Between the stiff lower half of each feeder leg and the plate that carries the bowl we need a spring, much softer than the 9.6 mm thick steel core below it. There are four legs, so 1,200 springs a year.

Heights run up the leg from a shoulder in the core, on which the spring stands. The core is 65 mm wide there, with a rebate 2 mm deep and 20 mm high. At 80 mm a ledge of the bowl plate rests on the spring's upper end, and the plate must sit on all four springs alike. Bars clamp the spring over 20 mm at each end, with two M8 bolts 34 mm apart, at 10 and 70 mm.

At full stroke the spring carries 816 N across its face, each way, with its ends kept nearly parallel. The upper end also turns ±0.2° about the machine's upright axis. This happens 130 times a second, 16 hours a day.

At 130 × 3,600 × 16 = 7.5 million cycles a day, fatigue rules this part. I use 42CrMo4, laser cut with rounded edges, hardened to 45 HRC and ground. Grinding the four of a machine to length together lets the bowl plate rest on all of them.

The leaf is 3.6 mm thick. For the same width that makes it (9.6/3.6)³ = 19 times softer than the core.

Its ends are 65 mm wide, like the core, but the middle narrows to 26 mm. Edgewise the neck is (65/26)³, or about 16 times, softer than the full width. The turning of the upper end is thus taken up there and not forced on the bolted joints. The neck's corners have 12 mm radii and start 6 mm clear of the clamps.

Plain bending is highest 12 mm from the middle, where the leaf is 36.7 mm wide: 816 × 12 / (36.7 × 3.6² / 6) = 123 MPa. With twist and edgewise bending I estimate 255 MPa, still to be tested.

CAD program (CadQuery, mm):

```python
"""Leaf spring. Thin and deeply waisted, so that it takes the stroke, the twist and the edgewise bending, and spares the bolts and the brittle piezo plates bonded on the core below."""

import cadquery as cq

CLEAR = {3: 3.4, 4: 4.5, 8: 9, 12: 13}
LEG_W = 65
LEG_CORNER = 2
LEAF_L, LEAF_T, WAIST_W, WAIST_L, WAIST_CORNER = 80, 3.6, 26, 28, 12
LAP, BOLT_SPAN = 20, 34
BOLT_XS = (-BOLT_SPAN / 2, BOLT_SPAN / 2)


def bolted_plate(length, thickness, rows, hole):
    """A plate as wide as a leg, from y = 0 up, with a pair of holes in each row."""
    return (
        cq.Workplane("XY")
        .box(LEG_W, length, thickness, centered=(True, False, False))
        .edges("|Z")
        .fillet(LEG_CORNER)
        .faces(">Z")
        .workplane(origin=(0, 0, 0))
        .pushPoints([(x, y) for x in BOLT_XS for y in rows])
        .hole(hole)
    )


waist = (
    cq.Workplane("XY")
    .pushPoints([(-LEG_W / 2, LEAF_L / 2), (LEG_W / 2, LEAF_L / 2)])
    .box(LEG_W - WAIST_W, WAIST_L, LEAF_T, centered=(True, True, False))
    .edges("|Z")
    .fillet(WAIST_CORNER)
)

leaf = bolted_plate(LEAF_L, LEAF_T, (LAP / 2, LEAF_L - LAP / 2), CLEAR[8]).cut(waist)

result = leaf
```
